A fibre splicer shrinks a protective sleeve over each joint. This part is the hot bed in which the sleeve lies. One per splicer, 8,000 a year.

- Sleeves are 25 to 60 mm long and up to 4 mm across. They are laid in from above and must lift out without catching.
- A foil heater, 0.2 mm thick and 36 W, is glued round the outside. The bed must reach 200 °C within 20 s from room temperature.
- It stands in a plastic well 76 mm long and 19 mm wide, on two posts 70.4 mm apart, each with a hole for a 2.2 mm screw.
- The bed's surface lies 8.5 mm above the posts' tops.
- The posts stay much cooler than the bed, which grows as it warms.

Twenty seconds at 36 W is 720 J, and sleeve and losses need most of it. So the bed must be light and conduct well: aluminium 5052 sheet, 0.5 mm thick. It weighs about 1.3 g and takes some 210 J to 200 °C, or 6 s. Sheet of 1.5 mm would take 18 s before the sleeve had any heat.

One cross-shaped blank makes it. The long sides fold up into a channel 5.6 mm wide inside and 4 mm deep. The ends fold down into legs and out into feet. The bed is 62 mm long, and the screws sit 8 mm below it, beyond its ends, where no sleeve can catch.

Warmed by 180 K, the bed grows about 0.27 mm. The legs are only 4.6 mm wide and bend to follow, helped by 0.1 mm of play all round each screw. Whether they stay straight over many cycles has to be tested.

The part in FreeCAD (millimetres):

```python
"""Trough. Thin; its legs give as it grows, and keep the screws out of the sleeve's bed.

The origin is the middle of the floor's underside, 8 above the posts' tops."""

import FreeCAD as App
import Part
from FreeCAD import Vector

SIDES = (1, -1)
TROUGH = (62, 6.6, 4.5, 0.5)
TROUGH_SCREWS = 35.2
TROUGH_DROP = 8

TROUGH_FOOT, TROUGH_SIDE = (TROUGH[0] / 2, 4.9), TROUGH[0] - 2

_, wide, high, t = TROUGH
floor, toe = TROUGH_FOOT
bottom = wide - 4 * t


def round_edges(shape, radius, middles):
    """Fillet the edges that have their middles at the given points."""
    edges = [
        e for e in shape.Edges
        if any(e.CenterOfMass.distanceToPoint(m) < 1e-4 for m in middles)
    ]
    return shape.makeFillet(radius, edges)


# Floor strip, folded down and out into a foot at each end
profile = [
    (0, 0),
    (floor + t, 0),
    (floor + t, -TROUGH_DROP),
    (floor + 3 * t + toe, -TROUGH_DROP),
    (floor + 3 * t + toe, -TROUGH_DROP + t),
    (floor + 2 * t, -TROUGH_DROP + t),
    (floor + 2 * t, t),
    (0, t),
    (0, 0),
]
wire = Part.makePolygon([Vector(x, -bottom / 2, z) for x, z in profile])
foot = Part.Face(wire).extrude(Vector(0, bottom, 0))
foot = round_edges(
    foot, 2 * t, [Vector(floor + 2 * t, 0, t), Vector(floor + t, 0, -TROUGH_DROP)]
)
foot = round_edges(
    foot, t, [Vector(floor + t, 0, 0), Vector(floor + 2 * t, 0, -TROUGH_DROP + t)]
)
feet = foot.fuse(foot.mirror(Vector(0, 0, 0), Vector(1, 0, 0)))

# Channel with rounded folds along both sides
outside = Part.makeBox(TROUGH_SIDE, wide, high, Vector(-TROUGH_SIDE / 2, -wide / 2, 0))
outside = round_edges(outside, 2 * t, [Vector(0, s * wide / 2, 0) for s in SIDES])
inside = Part.makeBox(
    TROUGH_SIDE, wide - 2 * t, high, Vector(-TROUGH_SIDE / 2, -wide / 2 + t, t)
)
inside = round_edges(inside, t, [Vector(0, s * (wide / 2 - t), t) for s in SIDES])
channel = outside.cut(inside)

screws = [
    Part.makeCylinder(2.4 / 2, t, Vector(s * TROUGH_SCREWS, 0, -TROUGH_DROP))
    for s in SIDES
]

trough = feet.fuse(channel).cut(screws).removeSplitter()

result = trough
Part.show(result)
```
